- The last piece of a robot arm: grippers bolt to its front, and a reducer turns it from behind.
- Front, to ISO 9409-1-125-6-M10: 80 H7 recess, six M10 threads on a 125 circle at 30° and every 60° on, and a 10 H7 dowel hole on that circle at 0°.
- Back: the reducer's output face, 116 mm across, with a 60 mm pilot 4 mm high, twelve M8 threads on a 98 circle at 15° and every 30° on, and a 6 mm locating pin at 0° on that circle.
- The reducer's centre is open, 31 mm wide, and full of grease. An O-ring in the output's face, in a groove 63 to 68.4 mm across, seals the joint round the pilot.
- The reducer's case and shaft seal start 4 mm behind the output's face.
- Load: 400 kg, 150 mm ahead and 100 mm aside; peak torque 1,500 N m.
- A mark must show the zero angle, against one at 0° on the reducer's case.
- Coolant and dust; 400 a year.

Gripper and reducer must share one axis, so both centring bores are turned in a single piece of C45, and both hole patterns are cut in one set-up. It is blackened, as paint would spoil the faces.

The flange is 160 mm across and 18 mm thick. The M8 heads sink 9 mm, below the tool's face, and clamp on the other 9. Their holes lie 15° away from the tool's, which leaves about 7 mm of steel between counterbore and thread. If the tool's threads ran right through, a gripper's screw that reached in more than 18 mm would strike the reducer's output, or its seal 4 mm further on. So they are blind: 13 mm of thread, 1.3 diameters, which in C45 is enough for screws of class 12.9, in flat-bottomed holes 16 mm deep that leave 2 mm of steel. The gripper's screws may reach in 13 mm at most: a longer one jams at the thread's end and leaves the gripper loose, but can't reach the seal. The dowel hole is 16 mm deep too, so that no dowel can work through.

Torque passes by friction: twelve screws of class 12.9 at 30 kN, 0.12 and 49 mm hold 2,100 N m. The pilot centres the flange and the pin only sets its angle. At the reducer's face, 168 mm behind the load, this tips it with 3,924 x 0.195 = 770 N m, or 2.6 kN on the most loaded screw.

A 40 mm bore between recess and pilot takes a rubber-cased cap, which keeps the grease in; the reducer's O-ring seals against the flat face round the pilot's bore. A drilled mark on the rim shows zero.

The part in CadQuery (millimetres):

```python
"""Tool flange. z = 0 is the tool's face."""

import cadquery as cq

LEAD = 0.5  # lead-in chamfer of seats, spigots and shaft ends, and the break of cut edges that a hand meets
PILOT = 0.03
MARK_D, MARK_DEEP = 3, 3  # zero mark: it faces the one on the reducer's case when the flange stands at zero

# J6 reducer
REDUCER_PILOT = 60
OUT_CIRCLE = 98

# Tool flange
D, RIM = 160, 13
SPIGOT, HIGH = 146, 18
CIRCLE = 125

pilot_r = (REDUCER_PILOT + PILOT) / 2
section = [
    (D / 2 - LEAD, 0),
    (D / 2, LEAD),
    (D / 2, RIM - LEAD),
    (D / 2 - LEAD, RIM),
    (SPIGOT / 2, RIM),
    (SPIGOT / 2, HIGH - LEAD),
    (SPIGOT / 2 - LEAD, HIGH),
    (pilot_r + LEAD, HIGH),
    (pilot_r, HIGH - LEAD),
    (pilot_r, 13.5),
    (20 + LEAD, 13.5),
    (20, 13.5 - LEAD),
    (20, 6 + LEAD),
    (20 + LEAD, 6),
    (40, 6),
    (40, LEAD),
    (40 + LEAD, 0),
]

face = cq.Workplane(cq.Plane(origin=(0, 0, 0), xDir=(1, 0, 0), normal=(0, 0, -1)))

part = cq.Workplane("XZ").polyline(section).close().revolve(360, (0, 0, 0), (0, 1, 0))

# Counterbored holes for the M8 cap screws
part = part.copyWorkplane(face).polarArray(OUT_CIRCLE / 2, 15, 360, 12).cboreHole(9, 15, 9, HIGH)

# M10 threads, each with the tap drill's hole below
part = (
    part.copyWorkplane(face)
    .polarArray(CIRCLE / 2, 30, 360, 6)
    .cboreHole(8.5, 10, 13, 16)  # blind, to keep the gripper's screws off the reducer's seal; flat-bottomed
)

part = part.copyWorkplane(face).pushPoints([(CIRCLE / 2, 0)]).cskHole(10, 10 + 2 * LEAD, 90, 16)  # H7 dowel hole, blind too
part = part.copyWorkplane(face).pushPoints([(OUT_CIRCLE / 2, 0)]).cskHole(6, 6 + 2 * LEAD, 90, HIGH)

# Zero mark
mark = cq.Workplane("YZ", origin=(D / 2 - MARK_DEEP, 0, 7)).circle(MARK_D / 2).extrude(MARK_DEEP + 1)

result = part.cut(mark)
```
